Water and grit get into the chassis of an outdoor robot, and its control board lies open on the deck. Cover it.

- Board: 110 x 80 mm, corners of radius 3, its top 9.6 mm above the deck. Datum: board centre; x along its length.
- Seven leads rise straight from their headers and leave upward. Each lead's finished plug must pass the cover. Positions and plug diagonals in mm:
  - (35, 32) and (35, -32): 22.4
  - (-1, 32): 19
  - (-27.5, 32): 15.9
  - (-25, -32): 12.6
  - (-50, 19): 9.3
  - (4, -32): 7
- The deck is flat, coated sheet with two M4 threads at (±74, 0).
- The joint to the deck and every lead's exit must keep out splashes.
- No load beyond the seals' squeeze and shocks from the steps.
- 40 a year, with no money for a mould.

Seven openings of different sizes, a seal groove and thin walls in 40 pieces a year suit nylon powder printing: no mould, and the holes cost nothing extra. The material is PA12.

The top is 4 mm thick, to suit standard push-in grommets. Its holes are 25, 20, 18 and 12 mm, each wider than its plug. The grommets are split, so they close round the lead after the plug has passed. The cavity stands 6 mm outside the board on every side. That keeps the largest grommets' 30 mm lips on the flat of the top, whose edge is rounded by 1 mm.

The walls are 2 mm. Inside height is 40 mm, which leaves 30 mm over the board for plugs and leads. A flange, 4 mm thick, runs round the foot with a groove 5 wide and 2 deep. A 3 mm foam strip in it is squeezed by 1 mm onto the deck. Two ears reach out to the M4 threads.

The model, in FreeCAD:

```python
"""Board lid."""

import FreeCAD as App
import Part
from FreeCAD import Vector

SIDES = (1, -1)
CLEAR = {3: 3.4, 4: 4.5, 5: 5.5, 6: 6.6, 8: 9, 10: 11}
GROMMETS = {"Motor": (20, 4, 10), "Loom": (30, 4, 10), "Saddle": (16, 5, 10), "Bulkhead": (25, 3, 16), "Lead": (16, 2, 8), "Door": (6, 2, 3),  # hole, panel, bore; they are split,
            "Trunk": (25, 4, 10), "Supply": (25, 4, 7), "Relay": (20, 4, 6), "Board": (18, 4, 5), "Signal": (12, 4, 5)}  # and go in after the lead's plug has passed the hole
BOARD_L = 110
BOARD_W = 80
BOARD_R = 3
HEADER_ROW = 32
HEADERS = {**{name: (x, HEADER_ROW) for name, x in (("onward", 35), ("bridge 1", 16), ("stop", -1), ("output 1", -14.5), ("bridge 2", -27.5), ("output 2", -40.5))},
           **{name: (x, -HEADER_ROW) for name, x in (("supply", 35), ("bridge 3", 16.5), ("CAN", 4), ("sonar 1", -5), ("sonar 2", -14), ("door 1", -25), ("door 2", -38))},
           **{name: (-50, y) for name, y in (("output 3", 19), ("lock 1", 8), ("lock 2", -8))}}
LID_WALL, LID_TOP, LID_GAP, LID_H, LID_FLANGE, LID_EAR = 2, 4, 6, 44, (8, 4), 74
LID_GROMMETS = {"Trunk": ("onward",), "Supply": ("supply",), "Relay": ("stop",), "Board": ("bridge 2", "door 1"), "Signal": ("output 3", "CAN")}  # JST plugs across corners: VH-5 22.4, VH-4 19, XH-5 15.9, PH-5 12.6, XH-2 9.3, ZH-3 7
GASKET_GROOVE = (5, 2)


def rounded(size, r, depth):
    """Rounded rectangle, or slot if r is left at 0."""
    x, y = size[0] / 2, size[1] / 2
    if r:
        box = Part.makeBox(2 * x, 2 * y, depth, Vector(-x, -y, 0))
        return box.makeFillet(r, [e for e in box.Edges if abs(e.CenterOfMass.z - depth / 2) < 0.001])
    c = x - y
    wire = Part.Wire([
        Part.LineSegment(Vector(-c, -y, 0), Vector(c, -y, 0)).toShape(),
        Part.Arc(Vector(c, -y, 0), Vector(x, 0, 0), Vector(c, y, 0)).toShape(),
        Part.LineSegment(Vector(c, y, 0), Vector(-c, y, 0)).toShape(),
        Part.Arc(Vector(-c, y, 0), Vector(-x, 0, 0), Vector(-c, -y, 0)).toShape(),
    ])
    return Part.Face(wire).extrude(Vector(0, 0, depth))


def drill(spots, d, depth):
    return [Part.makeCylinder(d / 2, depth, Vector(*p)) for p in spots]


def round_board(by):
    """The size and corner radius of the outline that lies so far outside the lid's inside."""
    return (BOARD_L + 2 * (LID_GAP + by), BOARD_W + 2 * (LID_GAP + by)), BOARD_R + by


def lid_band(width, depth):
    outer, inner = (rounded(*round_board((LID_FLANGE[0] + s * width) / 2), depth) for s in SIDES)
    return outer.cut(inner)


reach, t = LID_FLANGE
lid = rounded(*round_board(LID_WALL), LID_H)
lid = lid.makeFillet(1, [e for e in lid.Edges if e.CenterOfMass.z > LID_H - 0.001])
lid = lid.fuse(rounded(*round_board(reach), t)).removeSplitter()
lid = lid.fuse(rounded((2 * LID_EAR + 10, 10), 0, t)).removeSplitter()
lid = lid.cut(rounded(*round_board(0), LID_H - LID_TOP))
lid = lid.cut(lid_band(*GASKET_GROOVE))
holes = drill([(s * LID_EAR, 0, 0) for s in SIDES], CLEAR[4], t)
for kind, names in LID_GROMMETS.items():
    holes += drill([(*HEADERS[name], LID_H - LID_TOP) for name in names], GROMMETS[kind][0], LID_TOP)
lid = lid.cut(holes).removeSplitter()

result = lid
Part.show(result)
```
